- Leads a robot pedestal's cooling air, 11 l/s, from a square fan opening up into a round extraction hose.
- Datum: centre of the foot plane.
- Below: a 92 mm square filter frame carries the foot. The recess round it is 103 mm square with 12.5 mm corner radii, and its rim is 1.5 mm above the foot plane, or 16.5 mm on the side toward the robot's column.
- Four M4 screws come up from below, on an 82.5 mm square, and reach 11.5 mm past the foot plane.
- Above: a soft-cuffed hose of 4 inch (101.6 mm) bore, held by a band clamp.
- Load: only the hose's weight and an occasional tug.
- Clean room, wiped down often.
- 400 a year.

The piece has to change from square to round, and 400 a year don't pay for a steel die, so I sand-cast it in A356, foot up, and mill only the two ends.

The foot is 101 mm square, which leaves 1 mm a side in the recess. Its sides stay as cast, and a sand casting of this size can come out 1 mm over. A foot of 102 mm would then fill the recess and jam; this one still has 0.5 mm a side, and needs no gauging or linishing. The outside runs to Ø98 at the mouth, 94.5 mm up. The girth equals the hose's bore about 9 mm below the mouth; 20 mm down it equals Ø105, so the soft cuff stretches by 3% and grips.

The bore follows the core's 1° draft, from 88 mm at the foot to 91 mm at the mouth. That leaves 3.6 mm of wall at the mouth, and 11 l/s pass the foot at under 2 m/s.

The square's corners give the M4 threads their metal, 13 mm deep. They are also the heaviest spots, where a small shrinkage void may form; first castings should be cut there.

A bare sand-cast skin holds dirt, so the outside is painted for the wiping. The open gap round the foot would hold dirt too, and let liquid creep under the filter frame to the fan. So it's closed with a bead of neutral-cure silicone, which doesn't attack aluminium, along the rim once the four screws are tight. Whoever takes the stub off cuts the bead, and lays a new one afterwards.

The part in build123d (millimetres):

```python
"""Vacuum stub."""

import math
from functools import cache
from typing import NamedTuple
from build123d import *

STOCK, DRAFT = 3, 1  # on castings
UP, DOWN = 1, -1  # the way a mouth or face looks
PITCH = {3: 0.5, 4: 0.7, 5: 0.8, 6: 1, 8: 1.25, 10: 1.5, 12: 1.75}
CLEARANCE = {3: 3.4, 4: 4.5, 5: 5.5, 6: 6.6, 8: 9, 10: 11, 12: 13, 16: 17.5}
SUNK_HEAD = 2.24  # ISO 10642: head over thread diameter


def corners(x, y, half_x, half_y):
    return [(x + i * half_x, y + j * half_y) for i, j in ((1, 1), (-1, 1), (-1, -1), (1, -1))]


def lean(height, angle=DRAFT):
    return height * math.tan(math.radians(angle))


class Holes(NamedTuple):
    """Like holes from one face. kind: tapped, tapped through, through, flat (a counterbore or spot face), reamed or sunk."""

    kind: str
    at: list
    z: float
    way: int
    d: float
    depth: float


DRUM_TOP = 315
STUB_D, STUB_WALL, STUB_Y, STUB_FOOT, STUB_TOP = 98, 4, 168, 101, 408  # cast 1 over, the foot still clears its recess of 103
STUB_BORE, STUB_CORNER, STUB_Z = STUB_D - 2 * STUB_WALL, 12, DRUM_TOP - 1.5
FAN_PITCH = 82.5
FAN_SCREWS = corners(0, 0, FAN_PITCH / 2, FAN_PITCH / 2)


def section(points):
    return Face(Wire.make_polygon([(r, 0, z) for r, z in points]))


def oblong(x, y, length, width, corner, z=0):
    with BuildSketch(Plane.XY.offset(z)) as outline, Locations((x, y)):
        RectangleRounded(length, width, corner)
    return outline.sketch


def rod(d, z0, z1, at=((0, 0),), mode=Mode.ADD):
    with Locations(*[(x, y, (z0 + z1) / 2) for x, y in at]):
        Cylinder(d / 2, abs(z1 - z0), mode=mode)


def boss(d, z0, z1, at=((0, 0),), mode=Mode.ADD, draft=DRAFT):
    """A cast round, d across at z0, which narrows toward z1."""
    radii = (d / 2, d / 2 - lean(abs(z1 - z0), draft))[:: 1 if z1 > z0 else -1]
    with Locations(*[(x, y, (z0 + z1) / 2) for x, y in at]):
        Cone(*radii, abs(z1 - z0), mode=mode)


def face_off(z, way):
    rod(1500, z, z + way * 50, mode=Mode.SUBTRACT)


def cutter(points, way):
    """A round hollow of (r, depth) points."""
    return Solid.revolve(section([(0, way), (points[0][0], way), *[(r, -way * t) for r, t in points], (0, -way * points[-1][1])]), 360, Axis.Z)


def sink(points, at, z, way):
    with Locations(*[(x, y, z) for x, y in at]):
        add(cutter(points, way), mode=Mode.SUBTRACT)


def core_depth(holes):
    return holes.depth + 2.5 * PITCH[holes.d]


def hole_points(holes):
    r, depth = holes.d / 2, holes.depth
    if holes.kind == "flat":
        return [(r, 0), (r, depth)]
    if holes.kind == "tapped":
        core = r - PITCH[holes.d] / 2
        return [(r, 0), (r, depth), (core, depth), (core, core_depth(holes))]
    if holes.kind == "reamed":
        return [(r + 0.3, 0), (r, 0.3), (r, depth)]
    if holes.kind == "sunk":
        head, shank = SUNK_HEAD * r, CLEARANCE[holes.d] / 2
        return [(head, 0), (shank, head - shank), (shank, depth + 1)]
    return [(r, 0), (r, depth + 1)]


def drill(*patterns):
    for holes in patterns:
        sink(hole_points(holes), holes.at, holes.z, holes.way)


def stub_outline(grow, z, y=STUB_Y):
    return oblong(0, y, STUB_FOOT + 2 * grow, STUB_FOOT + 2 * grow, STUB_CORNER + grow, z)


STUB_H = STUB_TOP - STUB_Z
STUB_HOLES = [Holes("tapped", FAN_SCREWS, 0, DOWN, 4, 13)]


@cache
def vacuum_stub_casting():
    """Square at its foot, round at its mouth."""
    with BuildPart() as part:
        extrude(stub_outline(0, -STOCK, 0), STOCK + 12, taper=DRAFT)
        loft([part.faces().sort_by()[-1], oblong(0, 0, STUB_D, STUB_D, STUB_D / 2 - 0.5, STUB_H + STOCK).face()], ruled=True)
        boss(STUB_BORE + 1, STUB_H + STOCK, -STOCK, mode=Mode.SUBTRACT)
    return part.part


with BuildPart() as part:
    add(vacuum_stub_casting())
    face_off(0, DOWN)
    face_off(STUB_H, UP)
    drill(*STUB_HOLES)

result = part.part  # painted outside; a bead of silicone closes the gap round its foot
```
